- Lower shell of a drone's hub: keeps spray off the electrics and completes the body's shape.
- Datum: centre of its rim, nose +x, mm.
- Upper shell: an oval rim, 456 × 400, above a 1.5 seal.
- Four M3 posts at (±45, ±128) end 28.5 below the rim.
- Two battery packs, together 153 wide and 192 long, hang through the shell at the centre and slide out to the rear. Their tops lie 13.5 below the rim.
- Four leads, up to 4 thick, run down through the shell in front of the packs, as far forward as x = 111.
- Pack hangers at x = ±85, 8 thick, reach y = ±94.
- Legs at x = ±85 lean out 20°; their sockets, up to 29 thick, reach y = ±152 at the posts' depth.
- Two antennas, 13 thick, hang at (±46, −166).
- A rangefinder, 35 × 19, looks down at (0, 147).
- The electronics need cooling air.
- Sun, rain, salt air. 60 a year.

A shell of 456 × 400 mm at 60 a year can't repay an injection tool, so I form it over a plug and rout it. ASA stands sunlight. A 2 mm sheet draws down to about 1.7 mm.

The shell is 30.2 mm deep, so its flat bottom meets the posts. Its wall has 5° of draft and runs through two arcs into the bottom, so it leaves the plug easily.

One opening serves packs, leads, hangers and legs: a bay 170 mm wide that runs to the rear, with cross slots 30 mm wide at x = ±85, out to y = ±161. At the tail the bay stops short of the wall and leaves a hoop about 12 mm high, so the rim stays closed and holds its oval.

The antennas have 16 mm holes and the rangefinder a 37 × 21 mm window. Two slots at x = −76 let air in. The large bay lets spray in too, but it also drains.

The model, in CadQuery:

```python
"""Belly."""

import math
import cadquery as cq


def sin(degrees):
    return math.sin(math.radians(degrees))


def cos(degrees):
    return math.cos(math.radians(degrees))


def tan(degrees):
    return math.tan(math.radians(degrees))


def four(x, y):
    return [(x, y), (-x, y), (-x, -y), (x, -y)]


CLEAR = {3: 3.4, 4: 4.5}  # ISO 273 medium holes
PLATE_GAP = 46
PLATE_T = 2
DECK = PLATE_GAP / 2 + PLATE_T
SHELL_L, SHELL_W, SHELL_DRAFT = 456, 400, 5
SEAM_Z, GASKET_T = -20, 1.5
BELLY_WALL, BELLY_ARCS, BELLY_POST_L = 1.7, ((18, 45), (65, 40)), 25


def stretch(inset):
    return (SHELL_L - 2 * inset) / (SHELL_W - 2 * inset)


def rise(arcs):
    slope, height = SHELL_DRAFT, 0
    for radius, sweep in arcs:
        height += radius * (sin(slope + sweep) - sin(slope))
        slope += sweep
    return height


BELLY_RIM = SEAM_Z - GASKET_T
BELLY_H = BELLY_RIM + DECK + BELLY_POST_L + BELLY_WALL
BELLY_BAND = BELLY_H - rise(BELLY_ARCS)
BELLY_POSTS = four(45, 128)
BAY_FRONT, BAY_Y, BAY_RIM, LEG_NOTCH_W, LEG_NOTCH_Y = 114, 85, 196, 30, 161
INLET_X, INLET_YS, INLET_W = -76, (170, 180), 10
WHIPS = [(46, -166), (-46, -166)]
WHIP_HOLE = 16
RANGER_AT = (0, 147)
RANGER = (35, 19, 21)
LEG_X = 85


def drilled(points, d, depth):
    return cq.Workplane("XY").pushPoints(points).circle(d / 2).extrude(-depth)


def dome(band, arcs, inset=0, skirt=0):
    """The solid under a shell's skin, or under a skin that lies inset within it and runs skirt past the rim."""
    rim = SHELL_W / 2 + skirt * tan(SHELL_DRAFT) - inset / cos(SHELL_DRAFT)
    x = SHELL_W / 2 - band * tan(SHELL_DRAFT) - inset * cos(SHELL_DRAFT)
    z = band - inset * sin(SHELL_DRAFT)
    profile = cq.Workplane("XZ").moveTo(rim, -skirt).lineTo(x, z)
    slope = SHELL_DRAFT
    for radius, sweep in arcs:
        r = radius - inset
        cx, cz = x - r * cos(slope), z - r * sin(slope)
        middle = (cx + r * cos(slope + sweep / 2), cz + r * sin(slope + sweep / 2))
        slope += sweep
        x, z = cx + r * cos(slope), cz + r * sin(slope)
        profile = profile.threePointArc(middle, (x, z))
    solid = profile.lineTo(0, z).lineTo(0, -skirt).close().revolve(360, (0, 0), (0, 1))
    widen = cq.Matrix([[stretch(inset), 0, 0, 0], [0, 1, 0, 0], [0, 0, 1, 0]])
    return cq.Workplane(obj=solid.val().transformGeometry(widen))


def belly_openings(depth):
    """The bay that the packs slide out of, with notches for the legs; two air inlets; the rangefinder's window."""
    corner = -stretch(0) * math.sqrt(BAY_RIM ** 2 - BAY_Y ** 2)
    bay = (
        cq.Workplane("XY")
        .moveTo(corner, -BAY_Y)
        .lineTo(BAY_FRONT, -BAY_Y)
        .lineTo(BAY_FRONT, BAY_Y)
        .lineTo(corner, BAY_Y)
        .threePointArc((-stretch(0) * BAY_RIM, 0), (corner, -BAY_Y))
        .close()
        .extrude(-depth)
    )
    notches = (
        cq.Workplane("XY")
        .pushPoints([(-LEG_X, 0), (LEG_X, 0)])
        .slot2D(2 * LEG_NOTCH_Y, LEG_NOTCH_W, 90)
        .extrude(-depth)
    )
    bay = (
        bay.union(notches)
        .edges("|Z")
        .filter(lambda e: abs(abs(e.Center().y) - BAY_Y) < 0.01)
        .fillet(5)
    )
    inlets = (
        cq.Workplane("XY")
        .pushPoints([(INLET_X, side * sum(INLET_YS) / 2) for side in (-1, 1)])
        .slot2D(INLET_YS[1] - INLET_YS[0] + INLET_W, INLET_W, 90)
        .extrude(-depth)
    )
    window = (
        cq.Workplane("XY")
        .center(*RANGER_AT)
        .rect(RANGER[0] + 2, RANGER[1] + 2)
        .extrude(-depth)
        .edges("|Z")
        .fillet(5)
    )
    return bay.union(inlets).union(window)


result = (
    dome(BELLY_BAND, BELLY_ARCS)
    .cut(dome(BELLY_BAND, BELLY_ARCS, BELLY_WALL, 1))
    .rotate((0, 0, 0), (1, 0, 0), 180)
    .cut(belly_openings(BELLY_H + 1))
    .cut(drilled(BELLY_POSTS, CLEAR[3], BELLY_H + 1))
    .cut(drilled(WHIPS, WHIP_HOLE, BELLY_H + 1))
)
```
